This part closes a drone's front motor pod from below, lets its navigation light out and carries a folding landing leg. Origin on the rotor axis, 1.4 mm below the pod's rim; x away from the fuselage, z up.

The pod is 25.5 mm outside and 22.8 mm inside, with screw posts at (0, ±8.4). A light board, 0.8 mm thick, is to be clamped against them with its lower face at z = 3.6. Toward −x the board has a notch 4.6 mm wide, and the pod's wall an opening at least 4.8 mm wide, which let the folded leg and its spur pass.

The leg is 3.7 mm thick and reaches 31.6 mm below its pin. The pin, 1.5 × 8 mm, lies along y at x = 0, z = −0.2. The leg folds 90° toward −x. When it is down, a spur on its head, 3.7 mm wide, points 7.4 mm toward −x with its top at z = −1.3. The spur's upper edges are bevelled at 35° to the level, down to z = −1.66. Hold the leg down against 6 N at the foot. It may land with the craft's whole 4.8 N.

When the arm folds, a shoulder passes at z = −3.2. We need 120,000 a year.

The part must be clear and springy at once, so it is moulded in polycarbonate. It is a dish with 1.2 mm walls and a spigot that enters the pod. Two posts rise to z = 3.6 and clamp the light board with the same screws that hold the cap.

The leg's pin turns in two jaws, 3.8 mm apart and 1.6 mm thick. They stand free in a window of the floor and join the dish only at one end. Near their tips, beads 0.4 mm high narrow the gap to 3.0 mm, and the spur snaps under them.

As it passes, each jaw gives 0.35 mm. Strain is 3 × 1.6 × 0.35 / (2 × 8.9²) = 1.1 % in a plain jaw. The pin's hole takes 1.65 mm of the jaw's 4.65 mm height and raises this about 1.8 times at its edge, to 2 %. Polycarbonate bears some 2.4 % when flexed repeatedly, so I accept that for occasional folding. The inner corners between the jaws and their root are stretched too, and polycarbonate cracks from sharp corners: with a radius of only 0.05 mm, the strain there would be some 2.9 times the plain jaw's, or 3.2 %. A fillet in the gap would foul the leg. So the root has a groove beside each jaw, 0.7 mm wide and 0.4 mm deep with radii of 0.3 mm, which runs smoothly into the jaw's inner face. The strain there is then about 1.6 times the plain jaw's, or 1.8 %. The leg clears the grooves, and 2.4 mm of its stop's width remain between them. The 6 N hold has to be tested.

The jaws' root is the leg's stop, and a rib leads the landing force to the screw posts. A channel underneath takes the folded leg. The jaws end at z = −2.05, clear of the shoulder.

The model, in CadQuery:

```python
"""Front light cap."""

import math
import cadquery as cq

DRAFT = 2
RIB = 1.2
RIB_DRAFT = 0.7
SHUT_DRAFT = 3
CLEAR_D = 2.1
SINK_D = 3.7
CUP_D = 6.2
POD_D = 25.5
POD_WALL = 1.3
CAP_RIM, CAP_WALL, CAP_H, CAP_SCREW_Y = 1.4, 1.2, 3.6, 8.4  # inside of the caps
LEG_D = 3.7
LEG_PIN_D = 1.5
LEG_PIN_DROP = 0.2
LEG_PIN_PLAY = 0.15
CLEVIS_GAP, CLEVIS_T, CLEVIS_L, CLEVIS_Z, CLEVIS_ROOM = 3.8, 1.6, 7.8, (-2.05, 2.6), 1.05
BEAD_H = 0.4
BEAD_L = 1.5
BEAD_Z = -1.45
BEAD_HOLD = 55
BEAD_RELEASE = 22
GROOVE_W, GROOVE_DEPTH, GROOVE_R = 0.7, 0.4, 0.3  # in the root beside each jaw, so that no sharp corner starts a crack


def lean(height, degrees=DRAFT):
    return height * math.tan(math.radians(degrees))


def block(xs, ys, z0, z1, draft=RIB_DRAFT):
    """A drafted block or rib between two x and two y, which hold at z0."""
    (x0, x1), (y0, y1) = xs, ys
    narrowing = 2 * lean(abs(z1 - z0), draft)
    return (
        cq.Workplane("XY", origin=((x0 + x1) / 2, (y0 + y1) / 2, z0))
        .rect(x1 - x0, y1 - y0)
        .workplane(offset=z1 - z0)
        .rect(x1 - x0 - narrowing, y1 - y0 - narrowing)
        .loft(ruled=True)
    )


def span(middle, size):
    return middle - size / 2, middle + size / 2


CAP_SCREWS, CAP_SEAT, CAP_SPIGOT_D = [(0, CAP_SCREW_Y), (0, -CAP_SCREW_Y)], CAP_H - CAP_WALL, POD_D - 2 * POD_WALL - 0.5
CLEVIS_Y, CLEVIS_ROOT_X, LEG_CHANNEL_TOP = CLEVIS_GAP / 2 + CLEVIS_T, LEG_D / 2 + 0.01, LEG_D / 2 - LEG_PIN_DROP + 0.05


def cap_dish():
    """A clear dish with a bevelled rim, which enters the pod; two posts clamp the light board."""
    spigot_r, spigot_top = CAP_SPIGOT_D / 2, CAP_H - 0.8
    bore_r = spigot_r - CAP_WALL
    dish = (
        cq.Workplane("XZ")
        .polyline([
            (0, 0),
            (POD_D / 2 - 0.9, 0),
            (POD_D / 2 - 0.2, CAP_RIM / 2),
            (POD_D / 2 - 0.15, CAP_RIM),
            (spigot_r, CAP_RIM),
            (spigot_r, spigot_top),
            (bore_r + lean(spigot_top - CAP_WALL), spigot_top),
            (bore_r, CAP_WALL),
            (0, CAP_WALL),
        ])
        .close()
        .revolve(360, (0, 0, 0), (0, 1, 0))
    )
    posts = (
        cq.Workplane("XY")
        .workplane(offset=CAP_WALL)
        .pushPoints(CAP_SCREWS)
        .circle((CUP_D - 0.2) / 2)
        .extrude(CAP_H - CAP_WALL, taper=2)
        .intersect(cq.Workplane("XY").circle(spigot_r).extrude(CAP_H))
    )
    return dish.union(posts)


def cap_sinks():
    height = CAP_SEAT + 1
    return (
        cq.Workplane("XY")
        .workplane(offset=-1)
        .pushPoints(CAP_SCREWS)
        .circle((SINK_D - 0.2) / 2 + lean(height, 1))
        .extrude(height, taper=1)
    )


def leg_channels():
    """In the cap's underside: the channel that the leg folds into, and the way in for its pin."""
    leg = block((-POD_D, -CLEVIS_L), span(0, LEG_D + 0.4), LEG_CHANNEL_TOP, -4, -SHUT_DRAFT)
    pin = block(span(0, LEG_PIN_D + 0.4), (CLEVIS_Y + 0.1, POD_D), LEG_PIN_D / 2 - LEG_PIN_DROP + 0.15, -4, -SHUT_DRAFT)
    return leg.union(pin)


def pivot_pin():
    """The holes in the two jaws, in which the leg's pin turns."""
    return (
        cq.Workplane("XZ", origin=(0, 0, -LEG_PIN_DROP))
        .circle((LEG_PIN_D + LEG_PIN_PLAY) / 2)
        .extrude(CLEVIS_Y, both=True)
    )


def slot_outline(plane, grow=0):
    """The gap for the leg, with a groove into the root beside each jaw; its sides move out by grow."""
    tip_x, root_x = -CLEVIS_L - 0.5 - grow, CLEVIS_ROOT_X + grow
    groove_x = CLEVIS_ROOT_X + GROOVE_DEPTH + grow
    gap, stop_y = CLEVIS_GAP / 2 + grow, CLEVIS_GAP / 2 - GROOVE_W - grow
    r = GROOVE_R + grow
    return (
        plane.moveTo(tip_x, -gap)
        .lineTo(groove_x - r, -gap)
        .tangentArcPoint((r, r))
        .lineTo(groove_x, -stop_y - r)
        .tangentArcPoint((-r, r))
        .lineTo(root_x, -stop_y)
        .lineTo(root_x, stop_y)
        .lineTo(groove_x - r, stop_y)
        .tangentArcPoint((r, r))
        .lineTo(groove_x, gap - r)
        .tangentArcPoint((-r, r))
        .lineTo(tip_x, gap)
        .close()
    )


def make_front_light_cap():
    """Carries the leg's clevis: two jaws that stand free in a window of the floor, on a root that is the leg's stop.."""
    (bottom, top), crest = CLEVIS_Z, CLEVIS_GAP / 2 - BEAD_H
    window_x, window_y = -CLEVIS_L - CLEVIS_ROOM, CLEVIS_Y + CLEVIS_ROOM

    cap = (
        cap_dish()
        # roofs of the two channels
        .union(block((0.8 - CAP_SPIGOT_D / 2, window_x + 0.5), span(0, LEG_D + 0.6 + 2 * CAP_WALL), CAP_WALL, LEG_CHANNEL_TOP + CAP_WALL - 0.15))
        .union(block(span(0, LEG_PIN_D + 2.2), (CLEVIS_Y, CAP_SCREW_Y - 1), CAP_WALL, CAP_WALL + 0.7))
        # a rib takes the landing to the posts
        .union(block((CLEVIS_ROOT_X, CLEVIS_ROOT_X + RIB), span(0, 2 * CAP_SCREW_Y), CAP_WALL, top))
        .cut(block((window_x, CLEVIS_ROOT_X), span(0, 2 * window_y), 0, CAP_H, 0))
        .cut(leg_channels())
        .cut(cap_sinks())
        .union(block((-CLEVIS_L, CLEVIS_ROOT_X + 2.3), span(0, 2 * CLEVIS_Y), bottom, top, 0))
    )

    # the gap for the leg, with a groove into the root beside each jaw
    height = CAP_H - BEAD_Z
    floor = cq.Workplane("XY", origin=(0, 0, BEAD_Z))
    upper_slot = slot_outline(slot_outline(floor).workplane(offset=height), lean(height, 0.55)).loft(ruled=True)
    lower_slot = slot_outline(cq.Workplane("XY", origin=(0, 0, bottom))).extrude(BEAD_Z - bottom)
    cap = cap.cut(upper_slot).cut(lower_slot)

    deep = BEAD_H + 0.1
    bead = [(crest, BEAD_Z), (crest + deep, BEAD_Z - lean(deep, 90 - BEAD_HOLD)), (crest + deep, BEAD_Z + lean(deep, 90 - BEAD_RELEASE))]
    for side in (1, -1):
        cap = cap.union(
            cq.Workplane("YZ", origin=(-CLEVIS_L, 0, 0))
            .polyline([(side * y, z) for y, z in bead])
            .close()
            .extrude(BEAD_L)
        )

    screw_holes = cq.Workplane("XY").pushPoints(CAP_SCREWS).circle(CLEAR_D / 2).extrude(CAP_H)
    return cap.cut(screw_holes).cut(pivot_pin())


result = make_front_light_cap()
```
